Upright corner member of a small satellite's box body, for two opposite corners. Datum: its centreline at mid-height; x points out to the side wall, −y out to the front wall.
- End plates lie above and below, 494 mm apart. An M5 screw on the centreline holds each.
- The side wall lies flat on x = 8, the front wall on y = −8.
- M4 screws come through the front wall at x = 4, z = −200, −100, 0, 100 and 200.
- M4 screws come through the side wall at y = −2, z = −183, −83, 17, 117 and 217.
- An inner deck's edge touches x = −8. An M4 × 20 screw at y = 0, z = −44, put in from the side wall's face, holds it; the wall then covers its head.
- 1.5 kN along the member at launch.
- 100 a year.

The two walls and the deck's edge already fix three faces, so a plain 16 mm square bar fills the corner. It is aluminium 6061, sawn to 494 mm and drilled in a jig; only one counterbore needs the mill. The wall threads go right through, so they trap no chips or air.

The deck's screw passes through the bar, and its head sinks 4.5 mm so that the wall lies flat over it. That is the weakest section: 256 − 8 × 4.5 − 4.5 × 11.5 = 168 mm². At 1.5 kN it sees 9 MPa, so the screws set the size, not the load. The M5 threads in the ends are 11 mm deep.

CAD program (FreeCAD, mm):

```python
"""Right post."""

import FreeCAD as App
import Part
from FreeCAD import Vector

METRIC = {3: (0.5, 3.4, 6, 5.5, 2.5), 4: (0.7, 4.5, 8, 7, 3), 5: (0.8, 5.5, 10, 8.5, 4), 6: (1, 6.6, 11, 10, 5), 8: (1.25, 9, 15, 13, 6)}
BUS_W, BUS_D, BUS_H, BUS_Z = 500, 506, 530, 106
BUS_MID = BUS_Z + BUS_H / 2
WALL_T = 6
FRAME_W = BUS_W - 2 * WALL_T
FRAME_D = BUS_D - 2 * WALL_T
FRAME_T = 18
SCREW_PITCH = 100
FACE_COLUMN = 240
SIDE_COLUMN = 241
SIDE_STAGGER = 17
POST, POST_L = 16, BUS_H - 2 * FRAME_T
POST_X, POST_Y = (FRAME_W - POST) / 2, (FRAME_D - POST) / 2
SHELF_Z = 320
SHELF_T = 14


def drill(shape, mouths, d, depth):
    return shape.cut([Part.makeCylinder(d / 2, depth, Vector(*point), -Vector(*way)) for point, way in mouths])


def tap(shape, mouths, size, depth, blind=True):
    shape = drill(shape, mouths, size, depth)
    if blind:
        shape = drill(shape, mouths, size - METRIC[size][0], depth + 3 * METRIC[size][0])
    return shape


def clear(shape, mouths, size, depth, sink=0):
    shape = drill(shape, mouths, METRIC[size][1], depth)
    if sink:
        shape = drill(shape, mouths, METRIC[size][2], sink)
    return shape


SHELF_ROW = SHELF_Z + SHELF_T / 2 - BUS_MID
hand = -1

part = Part.makeBox(POST, POST, POST_L, Vector(-POST / 2, -POST / 2, -POST_L / 2))
part = tap(part, [((FACE_COLUMN - POST_X, hand * POST / 2, k * SCREW_PITCH), (0, hand, 0)) for k in range(-2, 3)]
           + [((POST / 2, hand * (SIDE_COLUMN - POST_Y), k * SCREW_PITCH + SIDE_STAGGER), (1, 0, 0)) for k in range(-2, 3)], 4, POST, blind=False)
part = tap(part, [((0, 0, s * POST_L / 2), (0, 0, s)) for s in (-1, 1)], 5, 11)
part = clear(part, [((POST / 2, 0, SHELF_ROW), (1, 0, 0))], 4, POST, sink=4.5)

result = part
Part.show(result)
```
